The hand lever of a wall-mounted switch pushes a forked rod, and this crank turns that push into rotation of the switch's shaft.

- The shaft is 14 mm steel, its axis 38 mm from the wall. The crank is fixed near its end for good.
- The fork's bolt carries an 11 mm sleeve on which the crank turns, 34 mm from the shaft's axis. The fork's cheeks are 4.4 mm apart.
- During the stroke the bolt's axis comes to 19 mm from the wall.
- The rod pushes or pulls with up to 2.6 kN, at 43 degrees to the crank, when a hand puts 250 N on the lever.
- One per switch, 4,000 a year, and no die can be made for it.

Without a die, a flat laser-cut part is the natural choice: 4 mm S235, welded to the shaft and painted. Four millimetres leaves 0.2 mm to each cheek of the fork, so the crank turns freely but cannot tilt far.

The hub has a 13 mm radius and the eye 11 mm, joined by straight flanks. The eye keeps 5.4 mm of metal round its 11.2 mm hole and still passes 8 mm from the wall.

At the shaft's edge, bending gives 1,795 N x 26.9 mm / 423 mm³ = 114 MPa, and the pull along the crank adds about 19. That makes 133 MPa, and S235 yields at 235. The sleeve bears with 2,620 / (4 x 11) = 60 MPa, which suits a greased joint that moves rarely. Both holes have 0.2 mm of play, which a laser can hold without reaming.

The model, in build123d:

```python
"""Outer crank."""

from math import acos, atan2, cos, degrees, hypot, radians, sin
from build123d import *

PLAY = 0.2
SHAFT_D = 14
HUB_R = 13
OUTER_T = 4
OUTER_THROW = 34
OUTER_EYE_R = 11
SLEEVE_D = 11  # the crank turns on this sleeve, which the fork's bolt clamps


def polar(radius, angle):
    return Vector(radius * cos(radians(angle)), radius * sin(radians(angle)))


def wrapped(*rounds):
    """The shape of a band drawn tight round circles (x, y, radius), given anticlockwise."""
    with BuildSketch() as shape:
        touches = []
        for (x1, y1, r1), (x2, y2, r2) in zip(rounds, rounds[1:] + rounds[:1]):
            normal = degrees(atan2(y2 - y1, x2 - x1) - acos((r1 - r2) / hypot(x2 - x1, y2 - y1)))
            touches += [Vector(x1, y1) + polar(r1, normal), Vector(x2, y2) + polar(r2, normal)]
            with Locations((x1, y1)):
                Circle(r1)
        Polygon(*touches, align=None)
    return shape.sketch


with BuildPart() as crank:
    extrude(wrapped((0, 0, HUB_R), (OUTER_THROW, 0, OUTER_EYE_R)), OUTER_T)
    Hole((SHAFT_D + PLAY) / 2)
    with Locations((OUTER_THROW, 0)):
        Hole((SLEEVE_D + PLAY) / 2)

result = crank.part
```
